- Skin over nose, deck and rear of a tracked duct washing robot, 180 mm wide; flat sides and a bottom cover close it.
- Datum: x left, y aft from mid-wheelbase, z above floor. Deck z 133, open bottom z 29, ends within y ±170.
- Nose wall: M12 lamp (x −53, z 68), M12 camera (46, 68), M5 eye (0, 43).
- Rear wall: M12 camera (0, 110), lamp (28, 110), vent (−62, 110); M20 tether socket (62, 110), flat 9.4 above its centre; M8 tow eye (0, 62), 700 N, which a boss and two 3 mm ribs, welded behind the wall, lead into the sides.
- Deck: 35 mm pan neck at y 48, four M4 screws on a 54 mm circle; eight M5 screws at x ±71, y −22, 28, 53, 90.
- Handle: M5 feet at x ±53, y −114; 31 mm tall, must stay below deck level.
- Degreaser, IP66.
- 200 a year; our tumbler takes 300 mm.

The skin has to seal, weld to its sides and survive degreaser, so it is one piece of 1.5 mm 304, laser cut and bent, with no seam across the deck.

A level deck right to the nose would leave the handle standing 31 mm above it. I slope the front by 20 degrees from y −50, which brings the nose wall's top down to z 92 and the handle's top to about z 126. The crest is rolled to a 30 mm inside radius; the nose and rear folds have 6 mm.

An M5 thread in 1.5 mm sheet would have under two turns, so every screw hole is a clearance hole and the threads lie in the pieces behind. M12 stems get 12.5 mm holes. The socket's 20.5 mm hole has a flat, which stops it from turning. The deck's 35.5 mm hole leaves 0.25 mm round the pan neck.

The blank is nearly 500 mm long, too long for the tumbler, so brushing breaks the outer side edges by 0.3 mm.

The part in CadQuery (millimetres):

```python
"""Hull shell."""

from math import cos, radians, sin, sqrt, tan
import cadquery as cq

SIDES = (1, -1)  # left, right; the nose points to -y
CLEAR = {3: 3.4, 4: 4.5, 5: 5.5, 8: 9}  # clearance holes
EDGE_BREAK = 0.3  # on the cut edges of sheet that is too long for the tumbler
HULL_W, HULL_FRONT, HULL_REAR, HULL_BOTTOM, DECK = 180, -162, 158, 29, 133
CREST_Y, SLOPE = -50, 20
NOSE_TOP = DECK - (CREST_Y - HULL_FRONT) * tan(radians(SLOPE))
SHELL_T = 1.5
SHELL_R = 6
CREST_R = 30
DECK_SCREWS = [(s * 71, y) for s in SIDES for y in (-22, 28, 53, 90)]
NOSE_LAMP, NOSE_CAMERA, EYE = (-53, 68), (46, 68), (0, 43)  # x, z
REAR_CAMERA, REAR_LAMP, SOCKET, VENT = (0, 110), (28, 110), (62, 110), (-62, 110)
TOW_EYE = (0, 62)  # takes the tether's strength member, by which a dead robot is skidded out with up to 700 N
PANEL_HOLE, SOCKET_HOLE = 12.5, 20.5  # lamps, cameras and vent have M12 stems, whose holes and nuts pass an M8 plug
SOCKET_FLAT = 9.4
HANDLE_Y = -114
HANDLE_SPAN = 106
PAN_Y = 48
SPINDLE_HOLE = 35.5
PAN_PCD = 54


def polar(r, angle):
    return r * cos(radians(angle)), r * sin(radians(angle))


def prism(corners):
    """A polygon in y and z, as wide as the hull; a third number rounds that corner."""
    body = cq.Workplane("YZ").polyline([c[:2] for c in corners]).close().extrude(HULL_W / 2, both=True)
    for y, z, r in (c for c in corners if len(c) > 2):
        body = body.edges("|X").edges(cq.selectors.NearestToPointSelector((0, y, z))).fillet(r)
    return body


def hull_section(inset):
    """The hull seen from the side, as (y, z), so far under its skin."""
    drop = inset * tan(radians(45 - SLOPE / 2))
    return [(HULL_FRONT + inset, HULL_BOTTOM), (HULL_REAR - inset, HULL_BOTTOM), (HULL_REAR - inset, DECK - inset, SHELL_R + SHELL_T - inset),
            (CREST_Y + inset * tan(radians(SLOPE / 2)), DECK - inset, CREST_R + SHELL_T - inset), (HULL_FRONT + inset, NOSE_TOP - drop, SHELL_R + SHELL_T - inset)]


def bolt_circle(d, count=4, first=45):
    return [polar(d / 2, first + k * 360 / count) for k in range(count)]


SLOPE_PLANE = cq.Plane((0, HANDLE_Y, DECK - (CREST_Y - HANDLE_Y) * tan(radians(SLOPE))), (1, 0, 0), (0, -sin(radians(SLOPE)), cos(radians(SLOPE))))
FRONT_PLANE = cq.Plane.named("XZ", (0, HULL_FRONT, 0))
REAR_PLANE = cq.Plane.named("XZ", (0, HULL_REAR - SHELL_T, 0))

shell = (
    prism(hull_section(0))
    .faces("|X").edges().filter(lambda edge: edge.Center().z > HULL_BOTTOM + 1).chamfer(EDGE_BREAK)
    .cut(prism(hull_section(SHELL_T)))
)
deck = cq.Plane.named("XY", (0, 0, DECK))
for plane, spots, d in ((FRONT_PLANE, [NOSE_LAMP, NOSE_CAMERA], PANEL_HOLE), (FRONT_PLANE, [EYE], CLEAR[5]),
                        (REAR_PLANE, [REAR_CAMERA, REAR_LAMP, VENT], PANEL_HOLE), (REAR_PLANE, [TOW_EYE], CLEAR[8]), (deck, DECK_SCREWS, CLEAR[5]),
                        (deck, [(0, PAN_Y)], SPINDLE_HOLE), (deck, [(x, PAN_Y + y) for x, y in bolt_circle(PAN_PCD)], CLEAR[4]),
                        (SLOPE_PLANE, [(s * HANDLE_SPAN / 2, 0) for s in SIDES], CLEAR[5])):
    shell = shell.copyWorkplane(cq.Workplane(plane)).pushPoints(spots).hole(d, SHELL_T + 1)

half_flat = sqrt((SOCKET_HOLE / 2) ** 2 - SOCKET_FLAT ** 2)
socket = (
    cq.Workplane(REAR_PLANE)
    .center(*SOCKET)
    .moveTo(-half_flat, SOCKET_FLAT)
    .threePointArc((0, -SOCKET_HOLE / 2), (half_flat, SOCKET_FLAT))
    .close()
    .extrude(-SHELL_T)
)

result = shell.cut(socket)
```
